Job: the plain outer side of a humanoid's lower leg, the one without a gear wheel. It joins knee and ankle. One per leg, 20 a year.

All positions are from the knee axis, down the leg and to either side of its centre line. The ankle axis is 290 mm down. At each axis a bearing cap sits on the outside, with a 37 mm spigot and six M4 threads on a 48 mm circle. On the inside come:
- two cross braces, M3 at 25 mm either side, 119 and 139 mm down
- a servo plate on M4 spacers, at 22 mm either side, 155 mm down, and at 0 and 20 mm either side, 212 mm down
- two 3 mm dowels at 24.5 mm either side, 196 mm down

Assume that this side alone may have to take the knee's peak of 53 N m, bending in its own plane.

Bending in its own plane suits a flat plate. I take 4 mm 6061-T6, laser-cut, with the two 37 mm fits and the holes round them bored in one set-up, so that the bearing axes keep their distance.

The outline is 58 mm wide with round ends, which gives the 48 mm screw circles 5 mm to the edge. Eight windows turn the plate into a lattice with 9 mm rails and a 7 mm middle rib. The rails are as wide as they are because the brace screws go through them.

Between the bearing caps, which stiffen both ends, those screw holes are the weakest section: the modulus there is about 925 mm³, so 53 N m gives 57 MPa against a yield of 275. The cap screws are countersunk into the inner face. The dowel holes are reamed for a slip fit, so the plate lifts off for service. Milled edge breaks and black anodising finish it.

The part in CadQuery (millimetres):

```python
"""Shank side."""

import cadquery as cq


def grid(us, vs):
    return [(u, v) for u in us for v in vs]


def both(size):
    return -size, size


SHANK = 290
CHEEK = 4
PLATE = 6
CLEAR = {2: 2.4, 2.5: 2.9, 3: 3.4, 4: 4.5, 5: 5.5}
DOWEL_SLIP = 3.02
SUNK_HEAD = 2.24  # ISO 10642: head over thread
LARGE_THICK = 46
MAIN_OUTSIDE = 37  # 6805
INSIDE = LARGE_THICK / 2
OUTSIDE = INSIDE + PLATE
FLANGE_CIRCLE = 48
SHANK_SLOTS = [(-51, -60), (-65, -104), (-112, -148), (-166, -204)]
BRACE_Y = 25
BRACE_Z = -129
BRACE_SCREWS = both(10)
SHANK_SPACERS = grid(both(22), (-155,)) + grid((-20, 0, 20), (-212,))
SHANK_DOWELS = grid(both(24.5), (-196,))

side = (
    cq.Workplane("XY")
    .center(0, -SHANK / 2)
    .slot2D(SHANK + 2 * OUTSIDE, 2 * OUTSIDE, 90)
    .extrude(CHEEK / 2, both=True)
)

# Bearing seats, brace screws, spacers and dowels
side = (
    side.faces(">Z")
    .workplane(origin=(0, 0, 0))
    .pushPoints([(0, 0), (0, -SHANK)])
    .hole(MAIN_OUTSIDE)
    .pushPoints(grid(both(BRACE_Y), [BRACE_Z + v for v in BRACE_SCREWS]))
    .hole(CLEAR[3])
    .pushPoints(SHANK_SPACERS)
    .hole(CLEAR[4])
    .pushPoints(SHANK_DOWELS)
    .hole(DOWEL_SLIP)
)

# Flange screws, sunk from below
for y in (0, -SHANK):
    side = (
        side.faces("<Z")
        .workplane(origin=(0, y, 0))
        .polarArray(FLANGE_CIRCLE / 2, 0, 360, 6)
        .cskHole(CLEAR[4], SUNK_HEAD * 4, 90)
    )

# Windows
for top, bottom in SHANK_SLOTS:
    windows = (
        cq.Workplane("XY")
        .pushPoints(grid(both((3.5 + 20) / 2), ((top + bottom) / 2,)))
        .box(20 - 3.5, top - bottom, 2 * CHEEK)
        .edges("|Z")
        .fillet(3)
    )
    side = side.cut(windows)

result = side
```
